Screwed covers stand in front of live 400 V parts in a substation's low-voltage room. Above them a gap remains through which a hand could reach over the top. This part closes it.

Depths are from the cabinet's front face, heights from the plinth on which it stands.

- The room is 1281 mm wide between two steel partitions.
- The covers end at height 1698, but at 1695 over the last 32 mm at each end, where their top flange is cut back. They are 1187 mm wide, midway between the partitions, and their M6 screws pass through 7.5 mm holes. Their backs lie at depth 122, on the faces of two front posts, which reach 70 mm in from the partitions.
- Over the doorway runs a steel angle. Its level flange has its underside at height 1747 and spans depths 2 to 42.
- Three roof bolts are tightened from below through that flange, at depth 25. Their washers are 14 mm across and must stay free.
- No opening may reach 2.5 mm.
- The covers must come off without disturbing this part.
- It bears no load but the push of a hand. The air is outdoor air, −30 to +40 °C, under a roof.
- 300 are needed a year.

The gap has two sides: an upright one above the covers, and a level one from there forward to the angle. One sheet with a single fold closes both.

- **Upright leg.** It stands in the plane of the covers, from height 1699 to 1747, and over the last 77.5 mm at each end from 1696. A straight foot at 1700 would miss the 2.5 mm limit. Over the covers' cut-back ends it would leave a joint 5 mm high, and from 70 to 79 mm in from each partition no post stands behind it. The covers can also sag 0.75 mm on their screws, which would open the rest to 2.75 mm. With the stepped foot the joint above the covers is 1 mm high, and 1.75 mm when they sag. Between the two steps lie 1280 − 2 × 77.5 = 1125 mm, of which the covers' full height takes 1187 − 2 × 32 = 1123 mm. That is 2 mm of play in all, so the gap beside a step never passes 2 mm, however covers and sheet are shifted. The covers still come off, forward under the foot.
- **Level leg.** It runs forward from depth 122 to 34 and lies against the underside of the angle. The washers reach to 25 + 7 = 32 mm, so they keep 2 mm of clearance. The lap on the flange is 42 − 34 = 8 mm, enough for stitch welds.
- **Length.** 1280 mm leaves half a millimetre at each partition.

Welding it in means that nobody can leave it off after service. DC01 sheet of 2 mm, laser-cut and folded, welds well to the angle and is stiff enough for a hand's push. It is painted with the cabinet after welding, against rust in the outdoor air.

The model, in FreeCAD:

```python
"""LV shroud."""

import math

import FreeCAD as App
import Part
from FreeCAD import Vector

EAVES = 1750
T = 2  # sheet, and its inside bend radius
BEND = 2 * T
PARTITION_X = (576, 1859)
ANGLE_T = 3
SHROUD_FOOT, SHROUD_LAP = 1696, 34
RECESS_IN, RECESS_H = 77.5, 3  # from each end; raises the foot over the covers' top flange

wide = PARTITION_X[1] - PARTITION_X[0] - T  # clear width
front = 122  # face of the front posts
length = wide - 1
top = EAVES - ANGLE_T

# The section of the bent sheet, at its low x end
x = -length / 2
bend_y, bend_z = front - BEND, top - BEND  # centre of the bend


def bend(radius):
    """A quarter circle about the centre of the bend, from the upright to the lap."""
    d = radius * math.sqrt(0.5)
    return Part.Arc(
        Vector(x, bend_y + radius, bend_z),
        Vector(x, bend_y + d, bend_z + d),
        Vector(x, bend_y, bend_z + radius),
    ).toShape()


def line(start, end):
    """A straight edge between two points (y, z)."""
    return Part.LineSegment(Vector(x, *start), Vector(x, *end)).toShape()


section = Part.Wire([
    line((front, SHROUD_FOOT), (front, bend_z)),
    bend(BEND),
    line((bend_y, top), (SHROUD_LAP, top)),
    line((SHROUD_LAP, top), (SHROUD_LAP, top - T)),
    line((SHROUD_LAP, top - T), (bend_y, top - T)),
    bend(T),
    line((front - T, bend_z), (front - T, SHROUD_FOOT)),
    line((front - T, SHROUD_FOOT), (front, SHROUD_FOOT)),
])

# The recess in the foot; its tool stands 1 proud of the sheet in front, behind and below
recess = Part.makeBox(
    length - 2 * RECESS_IN, T + 2, RECESS_H + 1,
    Vector(x + RECESS_IN, front - T - 1, SHROUD_FOOT - 1),
)

result = Part.Face(section).extrude(Vector(length, 0, 0)).cut(recess)
Part.show(result)
```
